A drone's battery, 130 mm wide, 38 mm high and 0.225 kg, is strapped on edge against the landing gear, where two 2 mm leg plates stand proud of the bridge plate behind them. Fill the step so that the battery's tape lies on one flat face: from the battery's centre, the legs' inner edges are 44 mm out at 17 mm up and 66 mm out at 17 mm down, bowed outward on a 394 mm radius. The bridge plate is 124 mm wide there, its strap slots begin 19 mm above and below the centre, a 5 g landing drags the battery down along this face with 11 N, and thirty are needed a year.

Filling a step calls for the step's own thickness, so the plate is 2 mm. It only passes the battery's drag on to the bridge plate, 11 N at most, and phenolic laminate does that at about 10 g, half of what aluminium would weigh. It is routed and glued to the bridge plate.

The height is 34 mm, 17 mm each way from the battery's centre, which keeps it 2 mm clear of the strap slots. The sides follow the legs' curve, moved 1 mm inward, so the plate drops in without fitting. That makes it about 86 mm wide at the top. At the foot the curve would run wider than the bridge plate, so the sides stop at 124 mm.

Corners are rounded to 3 mm, and there are no holes.

The model, in FreeCAD:

```python
"""Pack plate. Fills the room between the legs, so that the battery lies on one flat face.
Drawn as it stands: x across from the middle, y up from the ground, with the battery's centre at y = 179; z = 0 lies on the bridge plate."""

import FreeCAD as App
import Part
from FreeCAD import Vector

PLATE = 2
SKID_Y = 124
SKID_Z = 6
LEG_BAR = 201
LEG_INNER = ((88, 119), (40, LEG_BAR))
TRAY_W = 124
PACK_H = 38
PACK_Z = 179

height = PACK_H - 4
plate = Part.makeBox(TRAY_W, height, PLATE, Vector(-TRAY_W / 2, PACK_Z - height / 2, 0))

foot = Vector(SKID_Y - SKID_Z, SKID_Z, 0)
knee, top = [Vector(x, y, 0) for x, y in LEG_INNER]
corner = Vector(SKID_Y, LEG_BAR, 0)
outline = Part.Wire([
    Part.Arc(foot, knee, top).toShape(),
    Part.LineSegment(top, corner).toShape(),
    Part.LineSegment(corner, foot).toShape(),
])
strut = Part.Face(outline).extrude(Vector(0, 0, PLATE))
mirrored = strut.mirror(Vector(0, 0, 0), Vector(1, 0, 0))

plate = plate.cut(strut.translated(Vector(-1, 0, 0)))
plate = plate.cut(mirrored.translated(Vector(1, 0, 0))).removeSplitter()

upright = [e for e in plate.Edges if e.BoundBox.ZLength > PLATE / 2]
plate = plate.makeFillet(3, upright)

result = plate
Part.show(result)
```
